When a tipping body has lost its power, someone with a hand tool lowers it by backing off this screw, which unloads the spring of a relief valve; screwed home again, it must restore the valve's 207 bar without any setting. Depths count from the valve block's outer face: an 8 mm bore, straight from 5.4 mm, ends on a shoulder at 12.5 mm, an M6x1 thread follows to 22 mm, and the spring, 4.7 mm across, must be held at 20 mm, where it is compressed by 2.7 mm and pushes with 37 N. A fixed pin crosses one side of the mouth with its inner edge at 4.3 mm, tank oil at up to 2 bar stands behind the screw, and mud and water jets reach its head; each actuator has two, so 6,000 are made a year.

A shoulder under the head gives the repeatable setting: tightened on the step in the bore, the screw's end always stands 7.5 mm further in, at the spring's 20 mm.

The head is 5.5 mm thick, so its top lies 7 mm deep when home and meets the pin after 2.7 mm. At 1 mm pitch that is 2.7 turns, just when the spring is free. The screw can't be lost, and over 4 mm of thread still holds it.

An O-ring groove 2 mm wide lies close to the shoulder. At full release its outer edge is 6.8 mm deep, still 1.4 mm inside the straight bore, so oil stays in and water out while the load comes down.

The slot is 1 mm wide and 1.5 mm deep, and the pin leaves its middle open to a screwdriver.

With only 47 N to carry, 37 N from the spring and 10 N from the tank oil, corrosion picks the material. Stainless 303 stands the wet and cuts freely; thread, shoulder and groove are turned in one chucking.

The part in FreeCAD (millimetres):

```python
"""Release screw. z = 0 is its shoulder, 12.5 mm deep in the valve block when home; z points out of the block."""

import FreeCAD as App
import Part
from FreeCAD import Vector

RELEASE_D = 8
RELEASE_THREAD = 6
RELEASE_L, RELEASE_HEAD, RELEASE_GROOVE, DRIVER_SLOT = 7.5, 5.5, (5.6, 1, 2), (1, 1.5)


def turn(*profile):
    """Revolves (diameter, z) points about z."""
    points = [Vector(d / 2, 0, z) for d, z in profile]
    section = Part.Face(Part.makePolygon(points + points[:1]))
    return section.revolve(Vector(0, 0, 0), Vector(0, 0, 1), 360)


def solid(*profile):
    """The same, closed to the axis."""
    return turn((0, profile[0][1]), *profile, (0, profile[-1][1]))


def ring(d0, d1, z, width):
    return turn((d0, z), (d1, z), (d1, z + width), (d0, z + width))


def groove(sizes, surface):
    root, start, width = sizes
    return ring(root, surface, start, width)


RELEASE_OUTSIDE = [(RELEASE_THREAD - 1.2, -RELEASE_L), (RELEASE_THREAD, 0.6 - RELEASE_L), (RELEASE_THREAD, 0),
                   (RELEASE_D - 0.5, 0), (RELEASE_D - 0.08, 0.2), (RELEASE_D - 0.08, RELEASE_HEAD)]
RELEASE_RELIEF = (RELEASE_THREAD - 1.4, -2, 2)

part = solid(*RELEASE_OUTSIDE)
part = part.cut(groove(RELEASE_GROOVE, RELEASE_D))
part = part.cut(groove(RELEASE_RELIEF, RELEASE_THREAD + 0.5))
slot_width, slot_depth = DRIVER_SLOT
part = part.cut(Part.makeBox(2 * RELEASE_D, slot_width, slot_depth,
                             Vector(-RELEASE_D, -slot_width / 2, RELEASE_HEAD - slot_depth)))

result = part.removeSplitter()
Part.show(result)
```
